Mechanics reach the oil union and cables above each wheel unit of a 30 t cart through a round hole in its deck, 270 mm across and 20 mm deep, and this lid closes it. Below the hole lies a steel pad with a 200 mm bore, concentric with it, which has two M10 threads opposite each other on a 232 mm circle. A duct 60 mm wide, square to the line of the threads, and a notch 23 mm wide opposite it break the pad's top. In the duct, 119 mm from the middle of the hole, a rubber comb 60 mm wide, 12 mm thick and 22.5 mm high grips cables and hose; it stands 2.5 mm above the pad, and the lid must squeeze it down. The lid must lie flush under a deck load of 42 kN/m², leave room for a foam strip 6 mm wide before it is squeezed by a third, and be liftable when stuck with dirt; we make 120 a year.

The lid is a disc, 262 mm in diameter, laser-cut from S355. That leaves a 4 mm gap all round, which squeezes the 6 mm foam by a third.

Its thickness follows from the hole: 20 mm of plate resting directly on the pad comes out flush, with no spacer or machined step. It bears on a ring 31 mm wide, broken by the duct, the notch and the pad's screw holes. The spread load is only about 2.3 kN, so the plate is far stronger than it needs to be.

Two countersunk M10 screws hold it and leave nothing above the deck. Two are enough because the load presses the lid down, and the screws only keep it in place and squeeze the comb. Even a solid block of rubber of the comb's size, with a modulus of about 5 N/mm², would push back with only 0.4 kN. As the lid levers on its far edge, the two screws then share about 0.8 kN, which is little for M10.

At about 8 kg, and sealed at the rim, it would be hard to prise out. A threaded M10 hole in the centre takes a lifting eye, and a plug closes it in use.

The part in build123d (millimetres):

```python
"""Unit hatch."""

import math
from build123d import *

DECK_T = 20
HATCH_GAP = 4
HATCH_R = 20
UNIT_HATCH_D = 270
HATCH_SCREW_IN = 20


def circle(d, count, start=0):
    """Points on a bolt circle."""
    return [polar(d / 2, start + 360 * k / count) for k in range(count)]


def polar(r, angle):
    return r * math.cos(math.radians(angle)), r * math.sin(math.radians(angle))


UNIT_HATCH_SCREWS = circle(232, 2, 90)
CLEAR = {3: 3.4, 4: 4.5, 5: 5.5, 6: 6.6, 8: 9, 10: 11, 12: 13.5, 16: 17.5}
COUNTERSINK = {3: 6.7, 10: 22.4, 16: 33.6}  # ISO 10642


def hatch_screws(opening):
    length, _, y = opening
    return [(sx * (length / 2 - HATCH_SCREW_IN), sy * y) for sx in (-1, 1) for sy in (-1, 1)]


BASE = (Align.CENTER, Align.CENTER, Align.MIN)
HANG = (Align.CENTER, Align.CENTER, Align.MAX)
CUT = Mode.SUBTRACT


def post(points, d, z0, z1, mode=Mode.ADD, on=Location()):
    with Locations(*[on * Pos(x, y, z0) for x, y in points]):
        Cylinder(d / 2, z1 - z0, align=BASE, mode=mode)


def holes(points, d, z0, z1, on=Location()):
    post(points, d, z0, z1, CUT, on)


def countersunk(face, points, m, through):
    holes(points, CLEAR[m], -through, 0, face)
    with Locations(*[face * Pos(x, y) for x, y in points]):
        Cone(CLEAR[m] / 2, COUNTERSINK[m] / 2, (COUNTERSINK[m] - CLEAR[m]) / 2, align=HANG, mode=CUT)


def top(z):
    return Pos(0, 0, z)


def hatch_outline(opening, gap=HATCH_GAP):
    with BuildSketch() as s:
        if opening:
            RectangleRounded(opening[0] - 2 * gap, opening[1] - 2 * gap, HATCH_R - gap)
        else:
            Circle(UNIT_HATCH_D / 2 - gap)
    return s.sketch


opening = None

with BuildPart() as p:
    extrude(hatch_outline(opening), amount=DECK_T)
    holes([(0, 0)], 10, 0, DECK_T)
    countersunk(top(DECK_T), hatch_screws(opening) if opening else UNIT_HATCH_SCREWS, 10, DECK_T)

result = p.part
```
